A machine bed stands on M24 levelling studs with 3 mm pitch. Each stud screws up into the underside of a steel sill, a hollow section 200 wide with a 6 mm wall and 12 mm outer corner radii. The stud's axis lies 30 mm to one side of the sill's centreline, and the sill has a 25 mm clearance hole there. Your part gives the stud its thread.

Below the sill there are 105 mm down to the stud's collar, and a lock nut 21.5 mm high must fit in there too.

The machine and its sheet weigh 3600 kg on eight studs. On an uneven floor only four may carry, so reckon with 8.8 kN on one. The stud is turned under load when the bed is levelled. Yearly need: 1200.

The sill's 6 mm wall would hold only two turns of an M24 thread, so the thread goes into a separate thick plate welded under it. S235 welds to the sill without special care, and a laser cuts the blank and its hole from plate.

At 25 mm thick the plate gives eight turns. With 8.8 kN the thread's shear stress is about 7 MPa, which leaves room for wear from levelling under load.

The outline is 100 x 100 mm. Centred on the stud it ends 20 mm inside the sill's edge, so it lies on the flat and clear of the rounded corner, and a fillet weld runs round all four sides. Corners have an 8 mm radius, so the weld can go round without stopping. The thread is tapped after welding, so heat can't distort it.

The model, in build123d:

```python
"""Nut plate."""

from build123d import *

ON_BASE = (Align.CENTER, Align.CENTER, Align.MIN)
NUT_PLATE = 100
NUT_PLATE_THICK = 25
STUD_THREAD = 24


def barrel(d, z0, z1, x=0, y=0, mode=Mode.ADD):
    with Locations((x, y, z0)):
        Cylinder(d / 2, z1 - z0, align=ON_BASE, mode=mode)


def plate(plane, outline, thickness, radius=0, mode=Mode.ADD):
    """An outline on a plane, with rounded corners, extruded along the plane's normal."""
    with BuildSketch(mode=Mode.PRIVATE) as sketch:
        Polygon(*outline, align=None)
        if radius:
            fillet(sketch.vertices(), radius)
    extrude(plane.location * sketch.sketch, thickness, dir=plane.z_dir, mode=mode)


def rectangle(w, h, u=0, v=0):
    return [(u - w / 2, v - h / 2), (u + w / 2, v - h / 2), (u + w / 2, v + h / 2), (u - w / 2, v + h / 2)]


with BuildPart() as part:
    plate(Plane.XY, rectangle(NUT_PLATE, NUT_PLATE), NUT_PLATE_THICK, 8)
    barrel(STUD_THREAD, 0, NUT_PLATE_THICK, mode=Mode.SUBTRACT)

result = part.part
```
